An ABS service cover must stay held to a robot's nylon skirt while the two swell differently in damp air, moving each fixing by up to 1.7 mm sideways. At each fixing, measured outward from the skirt's surface, an M4 rivet nut has a head 9 mm across and 1 mm high, and the cover's outer face lies between 5.2 and 5.55 mm, with an 11 mm hole round the screw; a foam seal pushes the cover outward. Design the piece that goes between the button-head M4 screw and these two, for 1,800 fixings a year.

If the screw clamped the cover, swelling would buckle or crack it. A rigid sleeve takes the clamping force instead and only limits how far the cover can lift.

The shoulder is 4.55 mm long. Standing on the nut's 1 mm head, it puts the flange at 5.55 mm, where it just meets the cover's high spots. The foam holds the cover against it.

A shoulder diameter of 7 mm leaves 2 mm all round in the 11 mm hole, more than the 1.7 mm of movement. The flange is 18 mm across, so it still overlaps the hole's edge by 1.5 mm when the cover has moved the full 2 mm. It is 1.5 mm thick, and the bore is 4.5 mm for the screw.

Plastic would creep under the screw and let it loosen, so the sleeve is aluminium. It is turned and drilled from bar in one chucking, parted off, faced and anodised.

The part in build123d (millimetres):

```python
"""Cover sleeve. Its shoulder stands at z = 0 on the rivet nut's head, 1 mm out from the skirt's surface; +z points outward."""

from build123d import *

UP = (Align.CENTER, Align.CENTER, Align.MIN)
CLEAR = {3: 3.4, 4: 4.5, 5: 5.5, 6: 6.6, 8: 9}  # ISO 273 clearance holes
COVER_T, COVER_GAP = 2.5, 2.7
COVER_SEAT = COVER_GAP + COVER_T + 0.35  # the sleeves' flanges bear on the formed sheet's high spots; COVER_T is its least thickness
RIVNUT_HT = 1
COVER_SLEEVE = (4, 7, COVER_SEAT - RIVNUT_HT, 18)
SLEEVE_T = 1.5  # flange thickness


def sleeve(screw, shoulder, length, flange):
    with BuildPart() as bush:
        Cylinder(shoulder / 2, length, align=UP)
        chamfer(bush.edges().sort_by(Axis.Z)[0], 0.2)
        with Locations((0, 0, length)):
            Cylinder(flange / 2, SLEEVE_T, align=UP)
        Hole(CLEAR[screw] / 2)
    return bush.part


result = sleeve(*COVER_SLEEVE)
```
